Two lamps behind each eye of a toy robot must make 27 round dots glow evenly in a black visor. Heights count from the middle of the eyes, depths forward from the helmet's face floor. The floor has two light windows, 20.3 wide and 14.8 high, which begin 6.3 mm from the middle plane. The visor is an ABS shell 1.5 mm thick whose skin lies 12.4 mm forward at the middle and curves back to the sides; its 2.2 mm holes stand at 2.75 mm pitch, the first column 8.2 mm out and the top row 5.5 mm up. Of seven columns, counted outward, the top and bottom rows fill 2 to 6, the second row fills all, and the third and fourth fill 1 to 4 and 7. A screw boss of the visor, up to 4.4 mm thick, stands on the middle plane 2.8 mm up. The visor is screwed to the floor. 100,000 are needed a year.

One milky cup serves both eyes: it spreads the light of the lamps, and a short light pipe fills each of the 54 holes so that no dirt or fingernail gets in. Polycarbonate passes light and is tough enough for thin pegs. All pipes point forward, so it is injection moulded in one straight pull.

The cup is 55.8 × 17.6 mm at its rim, which overlaps the windows by about 1.3 mm all round and stands on the floor. Its wall is 1.2 mm and stays 0.3 mm behind the visor, so the visor shuts it in without a screw of its own.

The pipes are about 1.8 to 2 mm thick with 1° of taper. That leaves 0.1 to 0.2 mm all round in the holes, for the different shrinkage of the two plastics. They end 0.35 mm under the visor's skin while the cup stands on the floor. Nothing holds the cup back there, so it can slide forward by its 0.3 mm gap; the pipes then still end 0.05 mm under the skin, where pipes 0.3 mm longer would stand 0.25 mm out of the visor. A 4.7 mm hole clears the boss.

The model, in CadQuery:

```python
"""Eye diffuser. A milky cup behind the visor, with a tapered light pipe in each dot; 0.1 to 0.2 all round takes up the shrinkage of the two resins.
Drawn in its place in the robot, with -y forward and z up: the helmet's face floor is at y = -26, the middle of the eyes at z = 226.7."""

import math
import cadquery as cq

WALL = 1.5
THIN = 1.2  # walls of small inner pieces
DRAFT = 1.0  # shells
PLAY = 0.2  # running fit between mouldings
HEAD_SEAM = (-18, 183, 0.28)  # y, z and lean of the joint between the helmet's shells
HEAD_ROWS = [(183, 3, -21, -15, 0.58, 0.58), (184.5, 12, -27, -9, 0.58, 0.58), (188, 22.5, -33, -1, 0.6, 0.58), (194, 31.6, -36.3, 12, 0.63, 0.6),
             (202, 37, -37.8, 28, 0.64, 0.64), (211, 39.7, -38.6, 38.5, 0.63, 0.69), (222, 40.6, -39, 44.3, 0.65, 0.73), (234, 39.7, -39, 46, 0.69, 0.74),
             (244, 36.6, -38.8, 44, 0.7, 0.72), (251, 31.4, -38.6, 39, 0.65, 0.69), (256, 24.5, -38.2, 31, 0.64, 0.66), (258.7, 19, -36, 25, 0.66, 0.64),
             (261, 12, -22, 18, 0.62, 0.6), (262.8, 2.5, 0, 8.5, 0.58, 0.58)]
FACE_FLOOR = -26
SMALL = (2, 1.6, 2.3, 4.1, 6.5, 4.2)
VISOR_DROP = 0.6  # below the helmet's rim
EYE_DOT, EYE_PITCH, EYE_CORNER = 2.2, 2.75, (8.2, 232.2)
EYE_PATTERN = [".#####.", "#######", "####..#", "####..#", ".#####."]  # from the nose outward
EYE_WINDOW = (6.3, 26.6, 219.3, 234.1)
VISOR_SCREWS = [(0, 229.5), (0, 212.5)]
EYE_DOTS = [(side * (EYE_CORNER[0] + i * EYE_PITCH), EYE_CORNER[1] - j * EYE_PITCH) for side in (1, -1)
            for j, row in enumerate(EYE_PATTERN) for i, dot in enumerate(row) if dot == "#"]


def tan(degrees):
    return math.tan(math.radians(degrees))


def seam_at(seam, z):
    return seam[0] + (z - seam[1]) * seam[2]


def eased(rows, count):
    """Rows at even steps along curves that pass through the given ones and never overshoot them."""
    steps = [math.hypot(b[0] - a[0], max(abs(v - u) for u, v in zip(a[1:3], b[1:3]))) for a, b in zip(rows, rows[1:])]
    rates = [[(v - u) / h for u, v in zip(a, b)] for a, b, h in zip(rows, rows[1:], steps)]
    slopes = [rates[0], *([2 * p * q / (p + q) if p * q > 0 else 0 for p, q in zip(a, b)] for a, b in zip(rates, rates[1:])), rates[-1]]
    run, out = [0], []
    for h in steps:
        run.append(run[-1] + h)
    for i in range(count):
        s = run[-1] * i / (count - 1)
        k = min(sum(r <= s for r in run), len(steps)) - 1
        t, h = (s - run[k]) / steps[k], steps[k]
        out.append([(1 + 2 * t) * (1 - t) ** 2 * a + t * (1 - t) ** 2 * h * p + t * t * (3 - 2 * t) * b + t * t * (t - 1) * h * q
                    for a, b, p, q in zip(rows[k], rows[k + 1], slopes[k], slopes[k + 1])])
    return out


def inset(rows, wall, count):
    """The rows of the face that lies one wall inside."""
    fine, even = eased(rows, 600) + eased(rows, count), eased(rows, count)
    low, high = rows[0][0], rows[-1][0]
    for row in even:
        row[0] += wall * (low + high - 2 * row[0]) / (high - low)
        near = [(f, math.sqrt(max(wall ** 2 - (f[0] - row[0]) ** 2, 0))) for f in fine if abs(f[0] - row[0]) <= wall + 1e-6]
        for i, out in ((1, 1), (2, -1)):
            row[i] = out * min(out * f[i] - reach for f, reach in near)
    return even


def head_hull(wall, count=26):
    """The room one wall inside the front half of the helmet, standing on its seam with draft all round.
    Its sections are two flowing quarters (fullness 0.55 is an ellipse, 1 nearly square)."""
    rows = inset([(z, half, front, full) for z, half, front, _, full, _ in HEAD_ROWS], wall, count)
    wires, low, high = [], rows[0][0], rows[-1][0]
    for z, half, front, full in rows:
        base, tilt = seam_at(HEAD_SEAM, z), tan(DRAFT) * (low + high - 2 * z) / (high - low)
        h, lean = abs(front - base), tan(DRAFT * 1.3)

        def curve(*poles):
            return cq.Edge.makeBezier([cq.Vector(u, base - w, z + tilt * w) for u, w in poles])

        wires.append(cq.Wire.assembleEdges([
            curve((-half, 0), (-half + lean * h * full, h * full), (-half * full * 0.98, h), (0, h)),
            curve((0, h), (half * full * 0.98, h), (half - lean * h * full, h * full), (half, 0)),
            cq.Edge.makeLine(cq.Vector(half, base, z), cq.Vector(-half, base, z)),
        ]))
    return cq.Workplane(obj=cq.Solid.makeLoft(wires))


def diffuser_body(wall=0):
    _, half, low, high = EYE_WINDOW
    depth = FACE_FLOOR + 45

    def section(grow):
        return (
            cq.Sketch()
            .rect(2 * (half + 1.3 + grow), high - low + 2 * (1.4 + grow))
            .vertices()
            .fillet(4.5 + grow)
        )

    block = (
        cq.Workplane("XZ", origin=(0, FACE_FLOOR, (low + high) / 2))
        .placeSketch(section(-wall), section(-wall - depth * tan(DRAFT)).moved(cq.Location(cq.Vector(0, 0, depth))))
        .loft(ruled=True)
    )
    return head_hull(VISOR_DROP + WALL + 0.3 + wall).intersect(block)


pipe_length = FACE_FLOOR - 1 + 40
pipe_radius = (EYE_DOT - 2.5 * PLAY) / 2
pipes = cq.Workplane(obj=cq.Compound.makeCompound([
    cq.Solid.makeCone(pipe_radius, pipe_radius + pipe_length * tan(DRAFT), pipe_length, cq.Vector(x, -40, z), cq.Vector(0, 1, 0))
    for x, z in EYE_DOTS
]))
pipes = pipes.intersect(head_hull(VISOR_DROP + 0.3 + 0.05))  # still 0.05 under the visor's skin when the cup slides forward by its gap of 0.3

screw_hole = (
    cq.Workplane("XZ", origin=(0, FACE_FLOOR, 0))
    .moveTo(*VISOR_SCREWS[0])
    .circle((SMALL[5] + 0.5) / 2)
    .extrude(FACE_FLOOR + 45)
)
diffuser = diffuser_body().union(pipes).cut(diffuser_body(THIN)).cut(screw_hole)

result = diffuser
```
